Each wheel hub of our pavement robot has an opening in the middle of its outer cover, with a bearing just behind it. Please design what closes it.

Take the cover's outer face as datum. The opening is 26 mm across and 2.2 mm deep; there the bearing begins. The bearing's inner ring and the stub inside it stand still while the cover turns at up to 106 rpm, so nothing may touch them. Round the opening the face is flat out to 62 mm diameter. The body's edge is 5 mm further out than this face, and the hub must stay inside it.

It carries no load beyond an occasional scrape, but rain and wash water must not get in. The bearing is serviced by taking off the whole cover, so the closure can stay on for good. We build 60 robots with four wheels each year.

Since the closure never has to come off, it can be bonded, with no screws or O-ring. That leaves a plain stepped disc, turned from 6061-T6 bar: first the spigot, then the face.

The spigot is 25.92 mm across, which centres it in the 26 mm opening and leaves a thin gap for adhesive. It is 1.8 mm long, so 0.4 mm stays free in front of the standing bearing ring.

The 33 mm head laps the cover's face by 3.5 mm all round. This ring is the main bond and the barrier to water. The head is only 2 mm thick, well inside the 5 mm to the body's edge, and its rim is chamfered by 0.8 mm so that a kerb slides off rather than catching it. The disc is solid: hollowing it would save a few grams and add a cut.

CAD program (OpenSCAD, mm):

```openscad
// Hub cap.

$fn = 96;

CAP_D = 33;
CAP_SEAT_D = 26;

// The half section (radius, z) of a turned piece.
CAP_PROFILE = [
    [0, -1.8],
    [CAP_SEAT_D / 2 - 0.4, -1.8],
    [CAP_SEAT_D / 2 - 0.04, -1.4],
    [CAP_SEAT_D / 2 - 0.04, 0],
    [CAP_D / 2, 0],
    [CAP_D / 2, 1.2],
    [CAP_D / 2 - 0.8, 2],
    [0, 2]
];

module cap() {
    rotate_extrude()
        polygon(CAP_PROFILE);
}

cap();
```
